Four posts carry the freezer inside a vending machine. Each needs a foot that bolts it to the sheet floor. Sizes count from the post's axis.
- Post: 25.4 mm square tube, welded on top.
- Below the floor a 38.1 mm wide bearer runs front to back under the post and takes the weight.
- Bolt: one M8, 42 mm outward. At the front posts it is level with the axis; at the rear ones it is 25 mm further forward.
- Load: 700 N down; 350 N up when the machine is tilted for moving.
- Free room inward: 30 mm at the rear posts; 19 mm at the front ones, where a sheet panel comes down to the floor beside the foot.
- 1,200 a year; one kind for left, right, front and rear.

Weight goes straight down into the bearer, so the foot is sized by the pull when the machine is tilted. From the post's face to the bolt is 29 mm, which makes 350 N into 10 N m. Even if only a strip as wide as the post bends, 25.4 mm wide and 4.76 mm thick, it sees 107 MPa, less than half the yield of S235.

The bolt stands 25 mm forward at the rear, and a foot turned round for the other side would put that hole at the back. So I cut three 9 mm holes, at -25, 0 and +25 mm, and each foot uses one. A single flat part then serves all four posts. The plate reaches 18 mm inward, which leaves 5 mm beyond the post for the weld. It is laser-cut and powder-coated with the freezer's frame.

CAD program (OpenSCAD, mm):

```openscad
// Freezer foot. The post stands on the origin; a bolt goes through one of the three holes.

$fn = 96;

T48 = 4.76;
CLEAR_M8 = 9;  // clearance hole
FOOT_OUT = 42;
eps = 0.01;


// Holes up from each point on z = 0.
module holes(d, points, depth) {
    for (p = points)
        translate([p[0], p[1], -eps])
            cylinder(d = d, h = depth + 2 * eps);
}


// A rectangle with rounded corners.
module panel(xs, ys, r) {
    translate([xs[0] + r, ys[0] + r])
        offset(r = r)
            square([xs[1] - xs[0] - 2 * r, ys[1] - ys[0] - 2 * r]);
}


difference() {
    linear_extrude(T48)
        panel([-18, FOOT_OUT + 14], [-39, 39], 6);
    holes(CLEAR_M8, [for (y = [-25, 0, 25]) [FOOT_OUT, y]], T48);
}
```
